One bracket is to hold all that raises and lowers the balance's internal weight. Measure from the point midway between its chassis threads (M3, 10.5 mm left and right), at seat level.

- Motor, 12 mm wide, 10 mm high: axis 8.5 mm up, mounting face 15.8 mm behind, body 30 mm forward from there. The face has a 4 mm boss and M1.6 threads 4.5 mm left and right.
- Eccentric on its shaft: 19.5 to 25.5 mm behind, sweeping 7.5 mm round the axis.
- Lifter, 31.4 mm wide, with a 3 mm spacer on each side: hinge pin 13 mm in front, 33.8 mm up.
- Weight, 36.5 mm long: 28 mm behind, under a guard pin 45.3 mm up.
- Both pins: 4 mm thick, 41 mm from head to clip.
- Cell cover: underside 55.6 mm up.

Lifter and weight total 42 g. Magnetised metal would pull at the weight. Dry; 4,000 a year.

Motor, hinge and guard pin must keep their places to one another, so a single sheet carries them all. It is laser-cut from 1.2 mm stainless steel and bent to a U. 304 is almost non-magnetic and needs no coating.

The cheeks stand 38 mm apart. Lifter and spacers take 37.4 mm of that, and the weight keeps 0.75 mm at each end. Outside they measure 40.4 mm, which leaves the pins 0.6 mm of end play. The pin holes are 4.2 mm. Above the guard pin the cheeks end 50.3 mm up, under the cover.

A 17 mm wide tongue of the floor is bent up as the motor's wall, with a 4.2 mm hole that centres the boss. The floor has to end there: the eccentric sweeps down to 8.5 - 7.5 = 1 mm above the seat, less than the sheet's thickness.

The chassis screws go through the floor on either side of the motor, with 1.7 mm between a 5.6 mm head and the motor's body.

The part in build123d (millimetres):

```python
"""Lifter stand. Carries the motor, the lifter's hinge pin and the pin that guards the weight.

X points right, Y to the rear, Z up. The brief's datum, midway between the chassis threads at seat level, is at (0, -34, 29).
"""

from build123d import *

CUT = Mode.SUBTRACT
SIDES = (-1, 1)
CLEAR = {1.6: 1.8, 2.2: 2.5, 3: 3.4, 4: 4.5}
pad_z = 29
pivot_z = 62
sheet_t = 1.21
weight_y, weight_drop = -6, 1.5
weight_z = pivot_z + weight_drop  # as the lifter holds it; set down on the balance's lever, it lies level with that lever's pivot, so that tilt doesn't change its arm
weight_d = 16
guard_gap = 0.8
lifter_z = 45
hinge_y = -47
hinge_z = weight_z - weight_drop / 2  # level with the middle of the weight's drop, so that the lifter's arc sets it down straight below where it was held
stand_x, stand_front, motor_y, motor_z = 19, -52, -18.2, 37.5
stand_spots = [(s * 10.5, -34) for s in SIDES]
motor_screw_x = 4.5
pin_d = 4
pin_land = 5
guard_z = weight_z + weight_d / 2 + pin_d / 2 + guard_gap


def outline(corners):
    """A sketch through corners (u, v) or (u, v, radius)."""
    with BuildSketch() as sketch:
        Polygon(*[c[:2] for c in corners], align=None)
        for u, v, r in (c for c in corners if len(c) > 2):
            fillet(sketch.vertices().sort_by_distance((u, v, 0))[0], r)
    return sketch.sketch


def discs(spots, d):
    with BuildSketch() as sketch:
        with Locations(*spots):
            Circle(d / 2)
    return sketch.sketch


def prism(sketch, start, end, taper=0, mode=Mode.ADD, plane=Plane.XY):
    """Extrudes a sketch from one level of a plane to another, narrowing by the taper."""
    solids = [Solid.extrude(face, (0, 0, abs(end - start))) for face in sketch.faces()]
    if taper:
        solids = [s.draft([f for f in s.faces() if abs(f.normal_at().Z) < 0.5], Plane.XY, taper) for s in solids]
    solids = [plane.offset(start) * (s if end > start else s.mirror(Plane.XY)) for s in solids]
    return solids[0] if mode == Mode.PRIVATE else add(solids, mode=mode)


def across(corners, half=150, mode=Mode.ADD):
    """Extrudes a side view (y, z) across the balance."""
    return prism(outline(corners), -half, half, mode=mode, plane=Plane.YZ)


def along(sketch, y0, y1, taper=0, mode=Mode.ADD):
    """Extrudes a front view (x, z) from y0 to y1."""
    return prism(sketch, -y0, -y1, taper, mode, Plane.XZ)


def folded(inside, t):
    """The section of a sheet bent at a radius of its thickness; it lies to the right of a square path."""
    points = [Vector(p) for p in inside]
    ways = [(b - a).normalized() for a, b in zip(points, points[1:])]
    rights = [Vector(w.Y, -w.X) * t for w in ways]
    near, far = [inside[0]], [tuple(points[0] + rights[0])[:2]]
    for k, point in enumerate(points[1:-1]):
        left_turn = ways[k].cross(ways[k + 1]).Z > 0
        near.append((point.X, point.Y, t if left_turn else 2 * t))
        far.append((*tuple(point + rights[k] + rights[k + 1])[:2], 2 * t if left_turn else t))
    return outline(near + [inside[-1], tuple(points[-1] + rights[-1])[:2]] + far[::-1])


floor, top, end, rear = pad_z + sheet_t, guard_z + pin_land, motor_y - sheet_t, weight_y + 6
with BuildPart() as stand:
    along(folded([(-stand_x, top), (-stand_x, floor), (stand_x, floor), (stand_x, top)], sheet_t), stand_front, rear)
    across([(stand_front, pad_z - 1), (end - 1.5, pad_z - 1), (end - 1.5, floor + 6, 1), (rear, lifter_z + 6, 3), (rear, top, 3), (weight_y - 6, top, 3), (stand_front, hinge_z + pin_land, 3)], mode=Mode.INTERSECT)
    prism(folded([(end - 2, floor), (motor_y, floor), (motor_y, motor_z + 5)], sheet_t), -8.5, 8.5, plane=Plane.YZ)
    along(discs([(0, motor_z)], 4.2) + discs([(s * motor_screw_x, motor_z) for s in SIDES], CLEAR[1.6]), motor_y, motor_y + sheet_t, mode=CUT)
    prism(discs([(hinge_y, hinge_z), (weight_y, guard_z)], pin_d + 0.2), -2 * stand_x, 2 * stand_x, mode=CUT, plane=Plane.YZ)
    prism(discs(stand_spots, CLEAR[3]), pad_z, floor, mode=CUT)

result = stand.part
```
